- Two arms carry the head of a pipetting machine, one on each side of the lift screw. They join a slide inside the column to the head outside.
- Datum: front end, mid-height. Head plate at 0, slide plate 58 mm behind it.
- Both plates have M5 screw holes at heights ±20 and ±60, and 3 mm dowel holes at ±40 for the right arm only.
- Column front: slots 12 mm wide, 305 mm high; the arms travel 131 mm in them.
- Nut bracket between the arms: M5 threads at 20 and 52 mm, height 0.
- Right arm, inner face: sensor at 29 mm, height -14.5, M3 holes 19 mm apart; its lead goes outwards.
- Left arm, outer face: M4 cable clip at 31 mm, height -30.
- Load: with the lift stalled, 650 N up on each arm, 52 mm in front of the datum; the bracket holds against it at 36 mm.
- 300 a year; one part for both sides if possible.

Stiffness and true ends matter more here than strength. A 10 mm aluminium plate leaves 1 mm on each side in the slot. At 144 mm high it can travel 131 mm in a 305 mm slot and still has 30 mm to spare.

The load's lever to the bracket is 88 mm, so the couple at the rear end is 57 N m. On 10 x 144 mm, less the threads, that is under 2 MPa. The outermost of the four M5 screws there sees about 260 N.

Both ends are milled in one set-up, which keeps them parallel. The threads in them are 17 mm deep, and the dowel seats lie between the threads.

One part serves both sides: the left arm is the right one turned upside down. So every arm has the sensor's threads, its 12 mm lead hole and the clip's thread, though each side uses only its own. The clip's hole is drilled 30 mm above the middle, and lands below it when the arm is turned. The bracket's screws are counterbored from outside.

The model, in build123d:

```python
"""Arm, placed as the right one: x runs backwards and is 52 at the front end, y is the height from the middle, z runs outwards from the inner face."""

from build123d import *

UP = (0, 0, 1)
DOWN = (0, 0, -1)
LEFT = (-1, 0, 0)
RIGHT = (1, 0, 0)


def grid(xs, ys):
    return [(x, y) for y in ys for x in xs]


def row(count, pitch, middle=0):
    return [middle + (k - (count - 1) / 2) * pitch for k in range(count)]


CLEAR = {2.5: 2.9, 3: 3.4, 4: 4.5, 5: 5.5}
COUNTERBORE = {2.5: (4.8, 2.7), 3: (6, 3.5), 5: (9.5, 5.5)}
TAPPED = {2.5: 8, 3: 10, 4: 12, 5: 17}  # depth of blind holes
PRESS = 0.02
DOWEL_D, DOWEL_L, FLAG_IN = 3, 12, 4.5  # a dowel's diameter and length, and how far it stands out
CLIP_LEG = 8
GUIDE_H = 16
SENSOR_PITCH = 19
SENSOR_BEAM = 11
LEAD_HOLE = 12
LEAD_MOUTH = 14
ARM_XS = row(2, 68)
PLATE_T = 10
UPRIGHT_Y = 136
SCREW_Y = 88
SLIDE_Z, SLIDE_H, BRACKET_T = 376, 144, 16  # middle and height of arms and carriage plate
SLIDE_Y, BRACKET_TOP, ARM_INSIDE = UPRIGHT_Y - GUIDE_H - PLATE_T, SLIDE_Z + BRACKET_T / 2, ARM_XS[1] - PLATE_T / 2
ARM_ZS, BRACKET_BOLTS = row(4, 40, SLIDE_Z), grid(row(2, 32, SCREW_Y), [SLIDE_Z])
ARM_DOWELS = grid([ARM_XS[1]], row(2, 80, SLIDE_Z))  # the nut bracket spaces the left arm from the right one
LOOP_Y = 96
LOOP_D = 10
ARM_CLIP_Z = 346
CLIP_Y = LOOP_Y - LOOP_D / 2 - CLIP_LEG
FREE_TRAVEL = 4
TRIP = 1
OVERLOAD_PIN_L = 30
CARRIER_Z, OVERLOAD_FLAG = BRACKET_TOP + FREE_TRAVEL, (ARM_INSIDE - SENSOR_BEAM, -7)
OVERLOAD_Y = SCREW_Y + OVERLOAD_FLAG[1]
OVERLOAD_Z = CARRIER_Z + FLAG_IN - OVERLOAD_PIN_L - TRIP
OVERLOAD_BOLTS = grid(row(2, SENSOR_PITCH, OVERLOAD_Y), [OVERLOAD_Z])
BACK_Y = 40
BACK_T = 12


def rect(xs, ys, r=0, mode=Mode.ADD):
    """A rectangle between two x and two y."""
    with Locations((sum(xs) / 2, sum(ys) / 2)):
        size = xs[1] - xs[0], ys[1] - ys[0]
        return RectangleRounded(*size, r, mode=mode) if r else Rectangle(*size, mode=mode)


def slab(xs, ys, zs, r=0, mode=Mode.ADD):
    """That rectangle, extruded between two heights."""
    with BuildSketch(Plane.XY.offset(zs[0])) as outline:
        rect(xs, ys, r)
    extrude(outline.sketch, zs[1] - zs[0], dir=UP, mode=mode)


def about(size, middle=0):
    return row(2, size, middle)


def facing(point, out):
    return Plane(point, z_dir=out).location


def drill(points, z, d, depth=None, out=UP):
    """Holes from a face that looks toward out; without a depth they are blind threads."""
    with Locations(*[facing((x, y, z), out) for x, y in points]):
        Cylinder(d / 2, depth or TAPPED[d], align=(Align.CENTER, Align.CENTER, Align.MAX), mode=Mode.SUBTRACT)


def counterbore(points, z, m, depth, out=UP):
    drill(points, z, CLEAR[m], depth, out)
    drill(points, z, *COUNTERBORE[m], out)


def dowel_seats(points, z, out=UP):
    drill(points, z, DOWEL_D - PRESS, DOWEL_L - FLAG_IN + 1, out)


def lead_holes(points, t):
    """Holes for cables through a plate, with both edges eased."""
    for z, out in (t, UP), (0, DOWN):
        with Locations(*[facing((x, y, z), out) for x, y in points]):
            CounterSinkHole(LEAD_HOLE / 2, LEAD_MOUTH / 2, counter_sink_angle=90)


def above(z0, points):
    """Points of a standing plate, with their heights counted from its own origin."""
    return [(u, z - z0) for u, z in points]


ends = BACK_Y + BACK_T, SLIDE_Y
with BuildPart() as arm:
    slab(ends, about(SLIDE_H), (0, PLATE_T))
    counterbore(above(SLIDE_Z, BRACKET_BOLTS), PLATE_T, 5, PLATE_T)
    drill(above(SLIDE_Z, OVERLOAD_BOLTS), PLATE_T, 3, PLATE_T)
    drill([(CLIP_Y, SLIDE_Z - ARM_CLIP_Z)], PLATE_T, 4, PLATE_T)
    lead_holes([(OVERLOAD_Y, OVERLOAD_Z - SLIDE_Z)], PLATE_T)
    for y, out in zip(ends, (LEFT, RIGHT)):
        drill(above(SLIDE_Z, grid([y], ARM_ZS)), PLATE_T / 2, 5, out=out)
        dowel_seats([(y, z - SLIDE_Z) for _, z in ARM_DOWELS], PLATE_T / 2, out)

result = arm.part
```
